A gate driver must read a chip's source voltage at the chip itself, not after the load wires. One thin connection from each chip to a sense track does this.

Datum: z = 0 on the track's copper, x = 0 at the track's middle, mm.

1. The track is 1.5 wide in x.
2. The chip's top is at z = 0.4; its aluminium source pad runs from x = 6.75 to 14.25. A gate pad interrupts it on the centreline up to x = 8.25.
3. A gate wire lies directly below the route, from x = 2.2 to 8, with its top at z = 1.85. It may not be touched.
4. Load wires, 0.5 thick, run alongside at y = ±1.3.
5. A busbar plate hangs at z = 6.2.
6. Only the gate driver's return current flows, in short pulses.
7. The ends shift as the chip heats and cools by 80 K.

Quantity: 320,000 a year.

Crossing the gate wire decides the shape. The connection is a single arch of 0.3 mm aluminium wire from the track to the chip's middle at x = 10.5, past the gate pad and between the load wires, 0.9 mm from each.

Its stitches are 1.2 mm long, which suits the 1.5 mm track. The 9.3 mm between them gives a rise of a third, about 3.1 mm. The arch climbs at 50° and then runs level, so it is already at full height over the top of the gate wire and passes it with about 1.4 mm to spare; the closest point, 0.7 mm, is at the gate wire's near end. Its own top, at 3.6 mm, stays 2.6 mm below the plate.

Aluminium bonds cold to the chip's pad. The pulses need little section, and a thin, high loop flexes easily when the ends move.

The model, in build123d:

```python
"""Sense wire. z = 0 is on the track's copper, but the track's middle is at x = 7.25 here, not at 0."""

from itertools import pairwise
from math import radians, tan
from build123d import *

SENSE = (6.5, 8)
SENSE_X = sum(SENSE) / 2
CHIP_T = 0.4
CHIP_X = 17.75
FINE_D = 0.3
BOND_L, BOND_SQUASH, LOOP_ANGLE, LOOP_R = 1.2, 0.02, 50, 0.75
SENSE_BONDS = [(SENSE_X, 0), (CHIP_X, CHIP_T)]  # arches over the gate wire


def wire_path(bonds, d):
    """Middle line (x, z) of a bond wire: flat at each stitch, with loops a third as high as they are long."""
    seats = [(x, z + d / 2 - BOND_SQUASH) for x, z in bonds]
    path, slope = [(seats[0][0] - BOND_L / 2, seats[0][1])], tan(radians(LOOP_ANGLE))
    for (x0, z0), (x1, z1) in pairwise(seats):
        x0, x1 = x0 + BOND_L / 2, x1 - BOND_L / 2
        top = (z0 + z1) / 2 + (x1 - x0) / 3
        path += [(x0, z0), (x0 + (top - z0) / slope, top), (x1 - (top - z1) / slope, top), (x1, z1)]
    return path + [(seats[-1][0] + BOND_L / 2, seats[-1][1])]


bonds = SENSE_BONDS
d = FINE_D

path = wire_path(bonds, d)
with BuildPart() as wire:
    with BuildLine(Plane.XZ):
        FilletPolyline(*path, radius=LOOP_R)
    with BuildSketch(Plane.YZ.offset(path[0][0])), Locations((0, path[0][1])):
        Circle(d / 2)
    sweep()

result = wire.part
```
